- Hollow output shaft of a pneumatic swivel unit, turned 90° by two racks. Datum: shaft axis, z = 0 at rack mid-height, tool side up.
- Racks: module 2, 20°, pitch lines 25 mm from the axis on opposite sides, teeth about 20 mm wide at the tips.
- Angular contact bearings, back to back: 60 × 85 × 13 at z 28 to 41; 35 × 62 × 14 at z −32 to −18, with a 0.5 mm shim below it.
- Upper cover: bore Ø70.2, z 41.2 to 46.5, to be sealed. Lower cover: bore Ø35.2 down to z −39.9, with its own O-ring.
- Tool face at z 47: four M8 and four 10 H7, alternating on Ø42. One M8 hole stands 1.8° anticlockwise of a tooth's middle, seen from the tool side.
- Hose passage at least Ø22.
- Loads: 9,000 N axially either way, 340 N m tilt, 5.2 kN peak on one mesh.
- 800 a year.

A pitch radius of 25 mm and module 2 give 25 teeth. With one tooth carrying 5.2 kN, the root stress is about 5,200 / (18.4 × 2 × 0.34) = 420 MPa, which calls for case-hardened 16MnCr5. The shaft is turned, drilled and hobbed. Journals, bearing shoulder, output face and dowel holes are ground after the quench.

The Ø54 teeth pass through the upper bearing's 60 mm bore, so that bearing goes on from below against the flange. A Ø44 neck above the teeth gives the hob room to run out.

The pull goes through a 2.5 mm retaining ring in a Ø33 groove. The groove wall sees 9,000 / 106 mm² = 85 MPa. The Ø69.9 flange carries an O-ring groove for the upper cover. The bore is Ø26, which leaves 3 mm of metal beside the dowel holes. A dot in the small end marks the first tooth for timing.

The part in build123d (millimetres):

```python
"""Pinion."""

import math
from build123d import *

MODULE, TEETH, PRESSURE_ANGLE, BACKLASH = 2, 25, 20, 0.06
SWING = 90  # degrees
PITCH = math.pi * MODULE
PITCH_R = MODULE * TEETH / 2
TIP_R, ROOT_R = PITCH_R + MODULE, PITCH_R - 1.25 * MODULE
MM_PER_DEGREE = math.radians(PITCH_R)
STROKE = SWING * MM_PER_DEGREE
M8 = (8, 1.25, 6.8)
DRILL_POINT = 140
EASE, BREAK, LEAD_IN = 0.3, 0.4, 0.6  # chamfers: fine edges, broken edges, and where a seal or bearing goes on
UPPER_BEARING = (60, 85, 13)
LOWER_BEARING = (35, 62, 14)
BEARING_GRIP, BEARING_SLIP = 0.01, 0.015  # upper journal k5; the lower ring slides on a g5 journal
UPPER_JOURNAL_D, LOWER_JOURNAL_D = UPPER_BEARING[0] + BEARING_GRIP, LOWER_BEARING[0] - BEARING_SLIP
UPPER_SEAT_Z, LOWER_SEAT_Z = 28, -18
LOWER_BEARING_Z = LOWER_SEAT_Z - LOWER_BEARING[2]
PINION_SHIM_T = 0.5  # picked to leave the pair 0 to 0.03 of end play
RING_RELIEF = 0.5
FLANGE_D, FLANGE_TOP = 69.9, 47
PINION_BORE, PINION_MOUTH = 26, 1
TOOL_R = 21  # four M8 and four 10 H7, in turn; the H7 holes and the output face are ground after hardening
TOOL_TAP, TOOL_DRILL, TOOL_CSINK = 13.5, 16, 10.5  # thread and drill depths, countersink diameter
DOWEL_D, DOWEL_DEPTH, DOWEL_DRILL_D, DOWEL_DRILL = 10, 12, 9.8, 13  # diameter and depth, as ground and as drilled
SHOULDER_D = 66
FLANGE_GROOVE_D, FLANGE_GROOVE_Z = 66.8, 42.9
NECK_D, NECK_END, PINION_END = 44, -17.5, -39.5  # the neck ends clear of the lower bearing
GEAR_FOOT, GEAR_TOP, TOOTH_LEAD = -13.5, 8.5, 1  # the neck above the teeth lets the hob run out
CLIP_GROOVE_D, CLIP_GROOVE_W, CLIP_T = 33, 2.65, 2.5  # DIN 471, 35 x 2.5, the heavy type: it takes the whole pull behind the bearing's rounded corner
CLIP_Z = LOWER_BEARING_Z - PINION_SHIM_T - CLIP_T
TIMING_DOT_R, TIMING_DOT_D, TIMING_DOT_DEPTH = 15.2, 1.5, 0.5  # in the small end, under the first tooth
O_GROOVE_W = {1.5: 2, 2: 2.6}  # by cord
UP = (Align.CENTER, Align.CENTER, Align.MIN)


def polar(r, degrees):
    return r * math.cos(math.radians(degrees)), r * math.sin(math.radians(degrees))


def half_section(*points):
    """A turned piece's half section from (diameter, z) corners; a third number chamfers that corner."""
    with BuildSketch(Plane.XZ) as section:
        Polygon(*[(d / 2, z) for d, z in chamfered(points)], align=None)
    return section.sketch


def chamfered(points):
    """(diameter, z) corners, with each chamfer worked out as two corners."""
    out = []
    for k, (d, z, *size) in enumerate(points):
        if not size:
            out.append((d, z))
            continue
        for other in (points[k - 1], points[(k + 1) % len(points)]):
            run = math.hypot((other[0] - d) / 2, other[1] - z)
            out.append((d + (other[0] - d) * size[0] / run, z + (other[1] - z) * size[0] / run))
    return out


def drilled(*steps, mouth=0, flat=False):
    """The room of a stepped hole below z = 0: (diameter, depth) steps, a countersunk mouth, and the drill's point."""
    corners, depth = [(0, 0)], 0
    if mouth:
        corners.append((steps[0][0] + 2 * mouth, 0))
        depth = mouth
    for d, end in steps:
        corners += [(d, -depth), (d, -end)]
        depth = end
    point = 0 if flat else steps[-1][0] / 2 / math.tan(math.radians(DRILL_POINT / 2))
    with BuildPart() as room:
        revolve(half_section(*corners, (0, -depth - point)), Axis.Z)
    return room.part


def tapped(thread, tap_depth, drill_depth, mouth=0):
    return drilled((thread[0], tap_depth), (thread[2], drill_depth), mouth=mouth)


def groove(d, floor_d, z, width):
    """The four corners of a groove from z to z + width, in a face of diameter d."""
    return [(d, z), (floor_d, z), (floor_d, z + width), (d, z + width)]


def gear_outline():
    """The pinion's involute teeth, one of them on +x."""
    base_r = PITCH_R * math.cos(math.radians(PRESSURE_ANGLE))
    involute = lambda r: math.tan(a := math.acos(base_r / r)) - a
    half_angle = lambda r: math.degrees((PITCH / 2 - BACKLASH) / (2 * PITCH_R) + involute(PITCH_R) - involute(r))
    radii = [base_r + (TIP_R - base_r) * (k / 5) ** 1.5 for k in range(6)]
    foot, step = half_angle(base_r) + 1.3, 360 / TEETH
    with BuildSketch() as gear:
        with BuildLine():
            for middle in (k * step for k in range(TEETH)):
                for side in (-1, 1):
                    Spline(*[polar(r, middle + side * half_angle(r)) for r in radii])
                    ThreePointArc(polar(base_r, middle + side * half_angle(base_r)), polar(ROOT_R + 0.3, middle + side * (half_angle(base_r) + 0.35)), polar(ROOT_R, middle + side * foot))
                RadiusArc(polar(TIP_R, middle - half_angle(TIP_R)), polar(TIP_R, middle + half_angle(TIP_R)), -TIP_R)
                RadiusArc(polar(ROOT_R, middle + foot), polar(ROOT_R, middle + step - foot), -ROOT_R)
        make_face()
    return gear.sketch


PINION_PHASE = (STROKE / 2 - PITCH / 4 + PITCH / 2) % PITCH / MM_PER_DEGREE - 180 / TEETH
TOOL_ANGLES = [90 * k - PINION_PHASE for k in range(4)]
DOWEL_ANGLES = [a + 45 for a in TOOL_ANGLES]
JOURNAL_TOP = UPPER_SEAT_Z + UPPER_BEARING[2]
PINION_SECTION = [
    (PINION_BORE, PINION_END, BREAK), (LOWER_JOURNAL_D, PINION_END, LEAD_IN),
    *groove(LOWER_JOURNAL_D, CLIP_GROOVE_D, CLIP_Z, CLIP_GROOVE_W), (LOWER_JOURNAL_D, NECK_END), (NECK_D, NECK_END, BREAK),
    (NECK_D, GEAR_FOOT), (2 * TIP_R, GEAR_FOOT, TOOTH_LEAD), (2 * TIP_R, GEAR_TOP), (NECK_D, GEAR_TOP),
    (NECK_D, UPPER_SEAT_Z), (UPPER_JOURNAL_D, UPPER_SEAT_Z, LEAD_IN), (UPPER_JOURNAL_D, JOURNAL_TOP),
    (SHOULDER_D, JOURNAL_TOP), (SHOULDER_D, JOURNAL_TOP + RING_RELIEF), (FLANGE_D, JOURNAL_TOP + RING_RELIEF),
    *groove(FLANGE_D, FLANGE_GROOVE_D, FLANGE_GROOVE_Z, O_GROOVE_W[2]), (FLANGE_D, FLANGE_TOP, BREAK), (PINION_BORE, FLANGE_TOP, PINION_MOUTH)]

with BuildPart() as gaps:
    Cylinder(TIP_R + 1, GEAR_TOP - GEAR_FOOT, align=UP)
    extrude(gear_outline(), GEAR_TOP - GEAR_FOOT, dir=(0, 0, 1), mode=Mode.SUBTRACT)
with BuildPart() as pinion:
    revolve(half_section(*PINION_SECTION), Axis.Z)
    with Locations((0, 0, GEAR_FOOT)):
        add(gaps.part, mode=Mode.SUBTRACT)
    with Locations(*[(*polar(TOOL_R, a), FLANGE_TOP) for a in TOOL_ANGLES]):
        add(tapped(M8, TOOL_TAP, TOOL_DRILL, mouth=(TOOL_CSINK - M8[0]) / 2), mode=Mode.SUBTRACT)
    with Locations(*[(*polar(TOOL_R, a), FLANGE_TOP) for a in DOWEL_ANGLES]):
        add(drilled((DOWEL_D, DOWEL_DEPTH), (DOWEL_DRILL_D, DOWEL_DRILL), mouth=EASE), mode=Mode.SUBTRACT)
    with Locations(Plane((TIMING_DOT_R, 0, PINION_END), z_dir=(0, 0, -1))):
        add(drilled((TIMING_DOT_D, TIMING_DOT_DEPTH)), mode=Mode.SUBTRACT)

result = pinion.part
```
